Three indicator lamps on a small drone's circuit board must be visible as separate dots on top of its shell.

- The lamps stand in a row at 5 mm pitch, each up to 1 mm high.
- The board's face is 4.6 mm below the inside of the shell's roof.
- The roof is 1.2 mm thick and has a 1.2 mm hole over each lamp.
- A power button's flange begins 8.9 mm from the middle lamp, along the row.
- The part stays with the shell when the shell is lifted off, and must not touch the lamps.
- Nothing may stand above the shell's surface.
- 50,000 a year.

One clear piece for three lamps saves handling three tiny ones. It is moulded in polycarbonate, in a polished tool, as the light passes through its whole height.

Three pipes stand on a common bar, 13 x 3 x 1.1 mm, which is glued to the roof. The bar ends 6.5 mm from the middle lamp and so clears the button's flange. Above it the pipes are 1 mm in diameter in the 1.2 mm holes; the 0.2 mm of play takes up scatter in their pitch. They end 0.1 mm below the outer surface.

Below the bar the pipes widen to 1.8 mm, to catch more of each lamp's light, and taper 3° for release. They stop 3.3 mm under the roof. That is 1.3 mm above the board, or 0.3 mm over the tallest lamp.

The part in CadQuery (millimetres):

```python
"""Light guide."""

import cadquery as cq

WALL = 1.2
DRAFT = 0.6
LAMP_YS, LAMP_HOLE = (10.5, 15.5, 20.5), 1.2
PLAY = 0.2


def boss(plane, points, d, z0, z1, draft=DRAFT):
    """Round bosses that narrow from z0 to z1, measured along the plane's normal."""
    return (
        cq.Workplane(plane)
        .workplane(offset=z0)
        .pushPoints(points)
        .circle(d / 2)
        .extrude(z1 - z0, taper=draft)
    )


def make_light_guide():
    """Three pipes on a bar, which is glued to the shell's roof at z = 0. The pipes' play takes up the scatter of their pitch."""
    ys = [y - LAMP_YS[1] for y in LAMP_YS]
    pins = [(0, y) for y in ys]
    bar = cq.Sketch().rect(ys[-1] - ys[0] + 3, 3).vertices().fillet(0.8)

    # "YX" faces down, with its x along the bar
    return (
        cq.Workplane("YX")
        .placeSketch(bar)
        .extrude(1.1, taper=DRAFT)
        .union(boss("XY", pins, LAMP_HOLE - PLAY, 0, WALL - 0.3, draft=0))
        .union(boss("XY", pins, LAMP_HOLE - PLAY, WALL - 0.3, WALL - 0.1, draft=20))
        .union(boss("YX", [(y, 0) for y in ys], 1.8, 1.1, 3.3, draft=3))
    )


result = make_light_guide()
```
